Design the housing of a plug that joins a control cabinet's two cables to a ceiling robot. It lands on a flat plate of 142 × 108 mm; take the centre of the plate's front as datum. Four M5 screws on 103 × 69 mm hold it, in threads 5 mm deep. Inside are two connector inserts with 64 × 34 mm bodies, centred 17.5 mm either side of the datum. Their 83.5 × 34 mm ears must bear on faces 18 mm above the plate, each held by four M3 screws on 77.5 × 27 mm from the plate's side. Their tails end 32 mm above the plate, and the wires need room to turn beyond that. The cables enter through an M25 and an M20 gland. The housing needs an earth point for an M4 ring terminal. It gets dropped and dragged between sites, 200 are made a year, and the halls are dry.

A housing that is dropped and must also carry earth should be metal. At 200 a year a sand casting in A356 suits: the pattern is cheap, and shelves and bosses come with the shape. Walls are 4 mm with 1° of draft.

The hood is 115.5 × 80.5 mm at the foot and 76 mm high, which leaves 40 mm between the insert tails and the roof for the wires. Its corners are notched by 11 mm, so the M5 heads sit outside the cable room on feet 15 mm high. A 20 mm screw then fills the plate's 5 mm of thread.

Two 8 mm shelves carry the inserts' ears. They are cast with 2 mm of stock and milled at 18 mm, because that height sets how far the contacts engage. The foot, the earth boss and the gland holes of 25.3 and 20.3 mm are machined as well. Powder coat is masked off the earth seat.

The model, in build123d:

```python
"""Box hood. The plug of the cabinet's cables: it carries their inserts, and its four screws lock it."""

import math
from build123d import *

CLEAR = {3: 3.4, 4: 4.5, 5: 5.5, 6: 6.6, 10: 11}
PITCH = {3: 0.5, 4: 0.7, 5: 0.8, 6: 1, 8: 1.25, 10: 1.5, 16: 2}
CAST_DRAFT = 1
BOX_PLATE_T = 5
HOOD_W, HOOD_H, HOOD_L, HOOD_WALL, HOOD_EDGE, HOOD_CORNER = 115, 80, 76, 4, 1.5, 4
HOOD_NOTCH, HOOD_NOTCH_R, HOOD_FOOT, HOOD_FOOT_RIM, HOOD_SCREWS, HOOD_SPOT = 11, 5, 15, 0.3, (103, 69), 9.5
HOOD_STOCK, SHELF_X, SHELF_T, SHELF_FILLET, SHELF_POCKET = 2, 34, 8, 3, (86, 70.5, 3)  # the shelves that carry the plug's inserts
HOOD_EARTH = (17, -20)
HOOD_EARTH_BOSS = 12
HOOD_EARTH_Z = 63
HOOD_EARTH_DEPTH = 8
HOOD_HOLES = [(-12, -10, 25.3), (20, 14, 20.3)]  # for the power cable's M25 gland and the encoder cable's M20
INSERT_Y = 17.5
INSERT_SCREWS = (77.5, 27)
INSERT_EAR_T = 2
INSERT_GAP = 21
SHELF_Z = INSERT_GAP + INSERT_EAR_T - BOX_PLATE_T
SLOPE = math.tan(math.radians(CAST_DRAFT))


def corners(w, h, y=0):
    return [(sx * w / 2, y + sy * h / 2) for sx, sy in ((1, 1), (-1, 1), (-1, -1), (1, -1))]


def turned(*profile):
    """The solid of revolution about z of (radius, z) points."""
    with BuildPart() as p:
        with BuildSketch(Plane.XZ):
            Polygon(*profile, align=None)
        revolve(axis=Axis.Z)
    return p.part


def drilled(places, d, depth, z=0, up=False):
    """The room of holes that start at height z and run down, or up."""
    return [Solid.make_cylinder(d / 2, depth, Plane((x, y, z), z_dir=(0, 0, 1 if up else -1))) for x, y in places]


def core_d(m):
    return round(m - PITCH[m] + 0.01, 1)


def tap_drill_depth(m, depth):
    return depth + 3 * PITCH[m]


def tapped(places, m, depth, z=0, up=False):
    """The room of blind tapped holes: the thread, the core hole three pitches deeper, and the drill's point."""
    r, deep = core_d(m) / 2, tap_drill_depth(m, depth)
    hole = turned((0, 0), (m / 2, 0), (m / 2, -depth), (r, -depth), (r, -deep), (0, -deep - r * math.tan(math.radians(20))))
    return [Pos(x, y, z) * Rot(180 * up, 0, 0) * hole for x, y in places]


def cut(*rooms, at=Location()):
    add([at * r for group in rooms for r in (group if isinstance(group, list) else [group])], mode=Mode.SUBTRACT)


INSERT_HOLES = [*corners(*INSERT_SCREWS, INSERT_Y), *corners(*INSERT_SCREWS, -INSERT_Y)]


def hood_outline(inset=0):
    with BuildSketch() as s:
        Rectangle(HOOD_W - 2 * inset, HOOD_H - 2 * inset)
        with Locations(*corners(HOOD_W, HOOD_H)):
            RectangleRounded(2 * (HOOD_NOTCH + inset), 2 * (HOOD_NOTCH + inset), HOOD_NOTCH_R, mode=Mode.SUBTRACT)
        fillet([v for v in s.vertices() if abs(v.X) > HOOD_W / 2 - inset - 0.1 or abs(v.Y) > HOOD_H / 2 - inset - 0.1], HOOD_CORNER)
    return s.sketch


def hood_body(wall=0):
    """The hood's outside, or with wall the room in it."""
    top = HOOD_L - wall
    with BuildPart() as p:
        loft([Pos(0, 0, -HOOD_STOCK) * hood_outline(wall), Pos(0, 0, top) * hood_outline(wall + (top + HOOD_STOCK) * SLOPE)], ruled=True)
        fillet(p.edges().group_by(Axis.Z)[-1], HOOD_EDGE)
    return p.part


def hood_blank():
    with BuildPart() as p:
        with BuildSketch(Plane.XY.offset(-HOOD_STOCK)):
            RectangleRounded(HOOD_W + 2 * HOOD_FOOT_RIM, HOOD_H + 2 * HOOD_FOOT_RIM, HOOD_CORNER)
        extrude(amount=HOOD_STOCK + HOOD_FOOT + 1, taper=CAST_DRAFT)
        add(hood_body())
    return p.part


def hood_room():
    """The hollow as cast, with stock on the two shelves and the earth boss."""
    with BuildPart() as shelf:
        with BuildSketch(Plane.XZ) as side:
            top, wall = SHELF_Z + SHELF_T, HOOD_W / 2
            Polygon((SHELF_X, SHELF_Z - HOOD_STOCK), (wall, SHELF_Z - HOOD_STOCK - 1), (wall, top + 1), (SHELF_X, top), align=None)
            fillet(side.vertices().group_by(Axis.X)[0].sort_by(Axis.Y)[-1], SHELF_FILLET)
        extrude(amount=HOOD_H / 2, both=True)
        mirror(about=Plane.YZ)
    with BuildPart() as p:
        add(hood_body(HOOD_WALL))
        cut(shelf.part)
        r, foot = HOOD_EARTH_BOSS / 2, HOOD_EARTH_Z - HOOD_STOCK
        cut(Pos(HOOD_EARTH) * turned((0, foot), (r, foot), (r + 0.5, HOOD_L), (0, HOOD_L)))
    return p.part


with BuildPart() as p:
    add(hood_blank())
    cut(hood_room())
    split(bisect_by=Plane.XY)
    with BuildSketch():
        RectangleRounded(*SHELF_POCKET)
    extrude(amount=SHELF_Z, mode=Mode.SUBTRACT)
    cut(drilled(INSERT_HOLES, 3, SHELF_T + 1, SHELF_Z, up=True), drilled([HOOD_EARTH], HOOD_EARTH_BOSS + 2, 5, HOOD_EARTH_Z), tapped([HOOD_EARTH], 4, HOOD_EARTH_DEPTH, HOOD_EARTH_Z, up=True))
    cut(drilled(corners(*HOOD_SCREWS), CLEAR[5], HOOD_FOOT, HOOD_FOOT), drilled(corners(*HOOD_SCREWS), HOOD_SPOT, HOOD_L, HOOD_FOOT, up=True))
    for x, y, d in HOOD_HOLES:
        cut(drilled([(x, y)], d, HOOD_WALL + 1, HOOD_L))

result = p.part
```
